Both sides of a robot's forearm are open for service and need closing against dust and splashes, 800 times a year. Seen from the side, with the wrist axis as origin and x forward, the casting's flat rim runs from x = -133 to 49 mm and is 93 mm high, the same above and below; M3 threads 8 mm deep lie at x = -113, -52 and -13.5, z = ±42.8, ±41.3 and ±40.7. A foam gasket on the rim should end up 1 mm thick. On one side a pulley hub of Ø24 mm stands 28 mm above the rim at the origin and a motor shaft 25 mm at x = -96, on the other a moving cable loop needs similar room.

The rim is alike above and below, so one shape turned over fits both sides, and a single mould makes all 800. ABS with a 2.5 mm wall is tough enough for knocks. The crown stands 31 mm above the cover's edge; with the 1 mm gap that leaves 1.5 mm over the hub.

Foam alone would let the screws bend the edge, so a foot 1 mm high surrounds each hole and stands on the casting. The screws pull against plastic on metal, and the foam keeps its thickness.

The heads sit 4.5 mm above the edge, in notches open to the side and top. An M3 × 12 then has 6.5 mm of thread. The walls lean in and the notches widen upward, so the mould opens in two halves, parted at the rim, without slides.

CAD program (FreeCAD, mm):

```python
"""Forearm cover, lying on its edge with the crown up: x is the brief's x, y the brief's z; z = 0 is the cover's edge, 1 mm off the casting's rim."""

import math
import FreeCAD as App
import Part
from FreeCAD import Vector

BLEND = 3
COVER_WALL, COVER_SEAT, COVER_FOOT = 2.5, 4.5, 0.9  # the foot: a rim round each screw hole, which stands on the casting
GASKET_GAP = 1
CLEAR = {3: 3.4, 4: 4.5, 5: 5.5, 6: 6.6, 8: 9}
HEAD = {3: 5.5, 4: 7, 5: 8.5, 6: 10, 8: 13}


def polar(r, angle, centre=(0, 0)):
    return centre[0] + r * math.cos(math.radians(angle)), centre[1] + r * math.sin(math.radians(angle))


def bearing_of(a, b):
    return math.degrees(math.atan2(b[1] - a[1], b[0] - a[0]))


def toward(a, b, distance):
    return polar(distance, bearing_of(a, b), a)


FOREARM_HALF = 46.5
FOREARM_NOSE = (5.5, 43.5)
FOREARM_SCREWS = [(x, s * z) for x, z in ((-113, 42.8), (-52, 41.3), (-13.5, 40.7)) for s in (-1, 1)]
FOREARM_COVER_RIM, FOREARM_COVER_H = 10, 31


def outline(start, *steps):
    """A closed outline. A step is a corner, a pair [on the way, end] for an arc, or a longer list for a spline."""
    edges, here = [], start
    for step in (*steps, start):
        if not isinstance(step, list):
            if math.dist(here, step) > 1e-6:
                edges.append(Part.LineSegment(Vector(*here), Vector(*step)).toShape())
            here = step
            continue
        points = [Vector(*p) for p in (here, *step)]
        if len(step) == 2:
            edges.append(Part.Arc(*points).toShape())
        else:
            curve = Part.BSplineCurve()
            curve.interpolate(points)
            edges.append(curve.toShape())
        here = step[-1]
    return Part.Wire(edges)


def stack(*sections):
    """A solid through (height, outline) pairs."""
    return Part.makeLoft([wire.translated(Vector(0, 0, z)) for z, wire in sections], True, True)


def slot(a, b, width):
    way, r = bearing_of(a, b), width / 2
    return outline(polar(r, way + 90, a), [polar(r, way + 180, a), polar(r, way - 90, a)], polar(r, way - 90, b), [polar(r, way, b), polar(r, way + 90, b)])


def nose_point(by, angle):
    return polar(FOREARM_NOSE[1] - by, angle, (FOREARM_NOSE[0], 0))


def blade(by=0):
    """Side view of a forearm cover."""
    n, a, b, c, d, e, f = top = [*[nose_point(by, turn) for turn in (0, 30, 58, 88)], (-113, FOREARM_HALF - by), (-126 + 0.7 * by, 40.5 - 0.7 * by), (-133 + by, 27)]
    _, ma, mb, mc, md, me, mf = [(x, -z) for x, z in top]
    return outline(ma, [n, a], [b, c], d, [e, f], mf, [me, md], mc, [mb, ma])


def blade_crown(by=0):
    n, a, b, c, s1, s2, s3, d, e, f = top = [(32.5 - by, 0), (31 - by, 15 - by / 2), (29.5 - by, 19 - by), (25.5, 22 - by), (5, 28.5 - by), (-25, 31 - by), (-65, 26.5 - by),
                                             (-112, 20.5 - by), (-115.7 + by, 18.9 - by), (-117 + by, 15.5)]
    _, ma, mb, mc, m1, m2, m3, md, me, mf = [(x, -z) for x, z in top]
    return outline(ma, [n, a], [b, c], [s1, s2, s3, d], [e, f], mf, [me, md], [m3, m2, m1, mc], [mb, ma])


def forearm_shell(wall=0):
    rim = FOREARM_COVER_RIM - 0.4 * wall
    top = FOREARM_COVER_H - wall
    body = stack((-wall, blade(wall)), (rim - 1, blade(wall + 0.3)), (rim, blade(wall + 1)), (top, blade_crown(0.4 * wall)))
    crown_edges = [e for e in body.Edges if e.CenterOfMass.z > top - 0.1]
    return body.makeFillet(BLEND + 0.4 * (COVER_WALL - wall), crown_edges)


def outward(shape, spot, distance):
    """So far from a screw toward the nearest edge of the outline."""
    edge = shape().distToShape(Part.Vertex(Vector(*spot)))[1][0][0]
    return toward(spot, (edge.x, edge.y), distance)


def cover(shell, shape, screws, size):
    """A cover: its outer body, less the room in it and the notches and holes of its screws, with the feet under them."""
    width, top = HEAD[size] + 1.2, 36
    notches, bosses, feet = [], [], []
    for spot in screws:
        mouth = outward(shape, spot, 8)
        notch = stack((COVER_SEAT, slot(spot, mouth, width)), (top, slot(spot, mouth, width + 1.6)))
        hole = Part.makeCone(CLEAR[size] / 2, CLEAR[size] / 2 + 0.1, COVER_SEAT + 2, Vector(*spot, -1))
        notches.append(notch.fuse(hole))
        bosses.append(stack((-3, slot(spot, mouth, width + 3.5)), (top, slot(spot, mouth, width + 5.5))))
        foot = Part.Face(slot(spot, mouth, CLEAR[size] + 2 * COVER_FOOT)).common(Part.Face(shape(0.1))).Faces[0]
        foot = foot.translated(Vector(0, 0, -GASKET_GAP)).extrude(Vector(0, 0, GASKET_GAP))
        feet.append(foot.cut(Part.makeCylinder(CLEAR[size] / 2 + 0.03, 3, Vector(*spot, -2))))
    room = shell(COVER_WALL).cut(bosses)
    return shell().cut(room).cut(notches).multiFuse(feet).removeSplitter()


result = cover(forearm_shell, blade, FOREARM_SCREWS, 3)
Part.show(result)
```
